- Mounts a spring-applied brake on a pulley's end block, and is the surface that the brake's disc rubs on.
- Datum: the pulley shaft's axis, on the end block's face.
- End block: its face is 55 x 46 mm. The axis lies 26.5 mm from its free end, and 25 and 21 mm from its long sides. It has M4 threads on 43 x 22 mm about the axis, at least 11 mm deep.
- A 6 mm shaft stub passes through and carries the disc, which is 33 mm across.
- Brake: 46 mm across, held by three M3 screws on a 20 mm radius, 120° apart, the first on the long axis of the M4 pattern. It stands on this piece with a short post at each screw, and its body begins 4.1 mm above.
- Holding torque 0.5 N m, mostly at standstill. It keeps a 1.5 kg load from falling when power fails.
- 100 a year, no oil near the disc.

Because the disc rubs directly on it, the plate is steel; aluminium would wear and score. S235 is enough, since 0.5 N m on a 20 mm radius puts only 25 N on the three brake screws together.

The M4 screws lie 24 mm from the axis, and the brake's edge is at 23 mm, so its body hangs over part of their heads, only 4.1 mm up. Countersunk flush, they stay well clear of it. That and the M3 threads ask for thickness: 5 mm gives full countersinks and ten turns of thread.

The outline is 56 x 46 mm with 3 mm corners, as wide as the end block and long enough for the M4 heads. Centred on the axis, it stands 2 mm over one long side of the block and 1.5 mm over its free end, where nothing is in its way. A 14 mm hole clears the shaft and leaves the disc a ring from 7 to 16.5 mm radius to rub on.

It is laser cut from 6 mm sheet and ground to 5 mm, because scale, burrs or a bow would make the disc drag. Then it is drilled, countersunk and tapped in a jig, and the burrs that this raises are stoned off the ground face, where the disc rubs and the brake's posts stand. Blackening leaves no thick coat on the rubbing face, but it is usually sealed with oil, and oil there could let the load fall. So the whole plate, threads too, is degreased before the brake goes on. It must then stay in a dry room, since blackening without oil hardly stops rust.

The part in OpenSCAD (millimetres):

```openscad
// Brake plate.

$fn = 96;

eps = 0.01;

CLEARANCE = 4.5;  // M4

BLOCK_H = 46;
BLOCK_R = 3;
FLANGE_SCREWS = [for (x = [-21.5, 21.5], y = [-11, 11]) [x, y]];
BRAKE_PLATE_L = 56;
BRAKE_PLATE_T = 5;
BRAKE_SCREWS = [for (a = [0, 120, 240]) 20 * [cos(a), sin(a)]];

module plain(d, depth) {
    translate([0, 0, -eps])
        cylinder(d = d, h = depth + 2 * eps);
}

// Clearance holes for ISO 10642 heads.
module sunk(m, d, depth) {
    csk = 2.24 * m;
    sink = (csk - d) / 2;

    plain(d, depth);
    translate([0, 0, depth - sink])
        cylinder(r1 = d / 2, r2 = csk / 2 + eps, h = sink + eps);
}

module rectangle(x, y, r) {
    offset(r = r)
        square([x - 2 * r, y - 2 * r], center = true);
}

module brake_plate() {
    difference() {
        linear_extrude(BRAKE_PLATE_T)
            rectangle(BRAKE_PLATE_L, BLOCK_H, BLOCK_R);

        // block screws
        for (p = FLANGE_SCREWS)
            translate(p)
                sunk(4, CLEARANCE, BRAKE_PLATE_T);

        // brake screws
        for (p = BRAKE_SCREWS)
            translate(p)
                plain(3, BRAKE_PLATE_T);

        // shaft passage
        plain(14, BRAKE_PLATE_T);
    }
}

brake_plate();
```
